Three modules of a laboratory instrument share one control front; 600 a year. Two use four keys and one uses seven; films cover what is unused. In mm from the module's front lower left corner (x right, y back, z up):
- It fills x 165–300, z 0–148, from y 0 to a steel wall at y 54.
- Four M3 spacers from that wall end at y 9, at (182,14), (276,14), and y 14, at (180.5,136.5), (274.5,136.5).
- Key board, front face y 7.4: M3 at x 182/276, z 14/58.
- Display, board face y 12.4: M3 at x 180.5/274.5, z 84.5/136.5; window 82 x 29 about (227.5,110.5).
- Keys 14.5 mm: x 226/244/262, z 51/69, and (193,69). Power key 17 mm: (258,24).
- Films 0.5 mm thick lie flush: z 93–128 to x 282, round-ended; and x 177.5–277.5, z 7–88, corners 8.
- Load: a finger's push.

At 600 a year, a deep shell with bosses, windows and flush recesses is worth one mould, provided that it serves all three modules. So all seven key holes are moulded in, and the film hides three of them on the four-key version.

It is ABS with a 2.5 mm wall. The outside has 0.6 degrees of draft, which narrows it by about 0.6 mm a side over 54 mm; the inside has 1.1 degrees, so it leaves the core. The mould is gated at the lower rim.

Eight bosses, 8 mm across, take M3 heat-set inserts. They end at y 7.4 and y 12.4, so the boards sit at the right depth. Four take the spacers from the wall, and four take plain screws. No screw shows in front.

Key holes are 15 mm for 14.5 mm keys, and at 18 mm pitch 3 mm of plastic remains between them. The film recesses are 0.5 mm deep. The right front edge is rounded to 9 mm.

CAD program (CadQuery, mm):

```python
"""Fascia. One moulding for pumps and detector; a pump's film covers the three key holes that it doesn't use."""

import math
import cadquery as cq

FILM_T = 0.5
BOARD_T = 1.6
LONG_SPACER, SHORT_SPACER = 45, 40
CASE_W = 300
TALL = 148
FASCIA_D, SPLIT, WALL, DRAFT = 54, 165, 2.5, 0.6
BAND_H, BAND_END, BAND_Z = 35, 282, 110.5
PANEL_X, PANEL_Z = (177.5, 277.5), (7, 88)
LCD_AT, LCD_WINDOW = (227.5, 110.5), (82, 29)
LCD_HOLES = [(LCD_AT[0] + x, LCD_AT[1] + z) for z in (-26, 26) for x in (-47, 47)]
KEY_D, POWER_KEY_D = 14.5, 17
PUMP_KEYS = [(x, z) for x in (244, 262) for z in (69, 51)]
DETECTOR_KEYS = PUMP_KEYS + [(226, 69), (226, 51), (193, 69)]
POWER_KEY = (258, 24)
KEY_BOARD_HOLES = [(x, z) for z in (14, 58) for x in (182, 276)]
KEY_BOARD_Y, LCD_Y = FASCIA_D - LONG_SPACER, FASCIA_D - SHORT_SPACER  # their rear faces


def pad(at, size, r, depth):
    """A rounded rectangle about its middle, from the front to a depth."""
    return cq.Workplane("XZ").center(*at).rect(*size).extrude(-depth).edges("|Y").fillet(r)


def fascia_body(inset=0):
    """The fascia's outside, or with inset the room inside it."""
    width, height, depth = CASE_W - SPLIT - 2 * inset, TALL - 2 * inset, FASCIA_D - inset
    less = depth * math.tan(math.radians(1.1 if inset else DRAFT))
    return (
        cq.Workplane("XZ", origin=((SPLIT + CASE_W) / 2, FASCIA_D, TALL / 2))
        .rect(width, height)
        .workplane(offset=depth)
        .rect(width - 2 * less, height - 2 * less)
        .loft(ruled=True)
        .faces("<Y").edges(">X").fillet(9 - inset)
        .faces("<Y").edges("<X").fillet(1.5 if inset else 3)
        .faces("<Z or >Z").edges("not >Y").fillet(1 if inset else 2)
    )


def turned(profile):
    """Revolves a profile of (diameter, place along the axis) about Y."""
    return cq.Workplane("XY").polyline([(d / 2, y) for d, y in profile]).close().revolve(360, (0, 0, 0), (0, 1, 0))


def insert_bosses(body, points, top):
    """Bosses for M3 heat-set inserts."""
    boss = turned([(0, WALL - 0.5), (8, WALL - 0.5), (7.7, top), (0, top)])
    bore = [(0, top), (4, top), (4, top - 5.2)]
    if top > 9:
        bore += [(3, top - 5.2), (2.9, WALL - 0.4), (0, WALL - 0.4)]
    else:
        bore += [(0, top - 5.2)]
    hole = turned(bore)
    for x, z in points:
        body = body.union(boss.translate((x, 0, z))).cut(hole.translate((x, 0, z)))
    return body


band_r = BAND_H / 2 + 0.2
band_x = BAND_END - BAND_H / 2
band = (
    cq.Workplane("XZ")
    .moveTo(SPLIT, BAND_Z - band_r)
    .lineTo(band_x, BAND_Z - band_r)
    .threePointArc((band_x + band_r, BAND_Z), (band_x, BAND_Z + band_r))
    .lineTo(SPLIT, BAND_Z + band_r)
    .close()
    .extrude(-FILM_T)
)
key_panel = pad(
    (sum(PANEL_X) / 2, sum(PANEL_Z) / 2),
    (PANEL_X[1] - PANEL_X[0] + 1.8, PANEL_Z[1] - PANEL_Z[0] + 1.8),
    8.9,
    FILM_T,
)
key_holes = cq.Workplane("XZ").pushPoints(DETECTOR_KEYS).circle((KEY_D + 0.5) / 2).extrude(-WALL)
power_hole = cq.Workplane("XZ").pushPoints([POWER_KEY]).circle((POWER_KEY_D + 0.5) / 2).extrude(-WALL)
lcd_window = pad(LCD_AT, (LCD_WINDOW[0] + 0.8, LCD_WINDOW[1] + 0.8), 1, WALL)

fascia = fascia_body().cut(fascia_body(WALL))
fascia = insert_bosses(fascia, KEY_BOARD_HOLES, KEY_BOARD_Y - BOARD_T)
fascia = insert_bosses(fascia, LCD_HOLES, LCD_Y - BOARD_T)

result = fascia.cut(band).cut(key_panel).cut(key_holes).cut(power_hole).cut(lcd_window)
```
